Please design a post for the end of a breaker's opening spring. Both ends of the spring use the same post, so we need 4,000 a year, for indoor use.

One post stands on a moving arm with an M10 thread through its 12 mm thickness, the other on a 4 mm plate with a 10.2 mm hole, where a 10 mm high nut fits behind. The two faces look at each other, 46 mm apart, and the spring hangs midway, 23 mm from each.

The spring's wire is 5 mm thick, and its loops are 20 mm wide inside. It pulls square to the post with 0.92 kN when the breaker is closed, and jerks at every opening. The loop must not wander along the post, and the post must not work loose. There is no room for a spanner on its end.

The pull acts 23 mm from the seat: 0.92 kN x 23 mm = 21 N m. An M10 stud alone shouldn't take that in bending, so the post has a shank of 16 mm whose shoulder is drawn tight on the face. The seat is a ring of 16 over 10 mm, with 123 mm² and a section modulus of 341 mm³, so a preload above 21 N m x 123 mm² / 341 mm³ = 7.6 kN keeps the joint shut all round. That puts about 170 MPa on the stud's 7.6 mm relief, which C45 bears. The shank sees about 80 MPa at worst, beside the tightening hole. C45 bright bar suits this, turned on a bar lathe and zinc plated.

The loop slips over the 16 mm shank and settles in a groove 12 mm in diameter, with sloping flanks, centred at 23 mm. The post ends 10 mm beyond it, well short of the opposite face.

A 6 mm cross hole near the foot takes a bar for tightening. The 14 mm stud fills the arm's thread, and plate and nut together. So short a joint soon loses its preload if it settles, so the stud goes into both the arm and the nut with thread locker. A self-locking nut alone wouldn't do, as it grips at its outer end, where the stud's chamfered tip ends flush.

CAD program (build123d, mm):

```python
"""Spring post."""

import math
from build123d import *

POST_REACH = 23
POST_R = 8
POST_NECK_R = 6
CLOSING_POST_R = 11
CRANK_POST_R = 13
TOMMY_D = {POST_R: 6, CLOSING_POST_R: 8, CRANK_POST_R: 8}
X, Y, Z = Vector(1, 0, 0), Vector(0, 1, 0), Vector(0, 0, 1)
CUT = Mode.SUBTRACT
PITCH = {3: 0.5, 4: 0.7, 5: 0.8, 6: 1, 8: 1.25, 10: 1.5, 12: 1.75, 16: 2}
PLANES = {"x": (Plane.YZ, X), "y": (Plane.XZ, Y), "z": (Plane.XY, Z)}


def raise_sketch(sketch, axis, start, end, mode=Mode.ADD, draft=0):
    plane, way = PLANES[axis]
    way_out = way * math.copysign(1, end - start)
    faces = (Pos(way * start) * (plane * sketch)).faces()
    extrude(Sketch([f if f.normal_at().dot(way_out) > 0 else -f for f in faces]), amount=abs(end - start), dir=way_out, taper=draft, mode=mode)


def outline(corners):
    """A polygon; a third number rounds that corner."""
    with BuildSketch(mode=Mode.PRIVATE) as sketch:
        with BuildLine():
            Polyline([c[:2] for c in corners], close=True)
        make_face()
        for u, v, radius in (c for c in corners if len(c) == 3):
            fillet(sketch.vertices().sort_by_distance((u, v, 0))[0], radius)
    return sketch.sketch


def rod(axis, d, start, end, centres=((0, 0),), mode=Mode.ADD, draft=0):
    with BuildSketch(mode=Mode.PRIVATE) as sketch, Locations(*centres):
        Circle(d / 2)
    raise_sketch(sketch.sketch, axis, start, end, mode, draft)


def bore(axis, d, start, end, centres=((0, 0),)):
    rod(axis, d, start, end, centres, CUT)


def stud_end(d, shoulder, tip):
    """The profile of a threaded end, from the relief at its shoulder to the axis."""
    pitch, way = PITCH[d], math.copysign(1, tip - shoulder)
    root = d / 2 - 0.8 * pitch
    return [(root, shoulder), (root, shoulder + way * 2 * pitch), (d / 2, shoulder + way * 2 * pitch), (d / 2, tip - way * 0.8 * pitch), (root, tip), (0, tip)]


def turned(axis, profile, mode=Mode.ADD):
    """Revolves a profile of (radius, place along the axis)."""
    plane, line = {"x": (Plane.YX, Axis.X), "y": (Plane.XY, Axis.Y), "z": (Plane.XZ, Axis.Z)}[axis]
    revolve(plane * outline(profile), line, mode=mode)


stud = 10
stud_l = 14
r = POST_R
neck = POST_NECK_R
reach = POST_REACH
length = POST_REACH + 10
tommy = 10

floor, mouth = 0.3 * neck, 0.3 * neck + r - neck
with BuildPart() as post:
    turned("z", [*stud_end(stud, 0, -stud_l)[::-1], (r, 0), (r, reach - mouth), (neck, reach - floor), (neck, reach + floor), (r, reach + mouth), (r, length), (0, length)])
    bore("y", TOMMY_D[r], -r, r, [(0, tommy)])

result = post.part
```
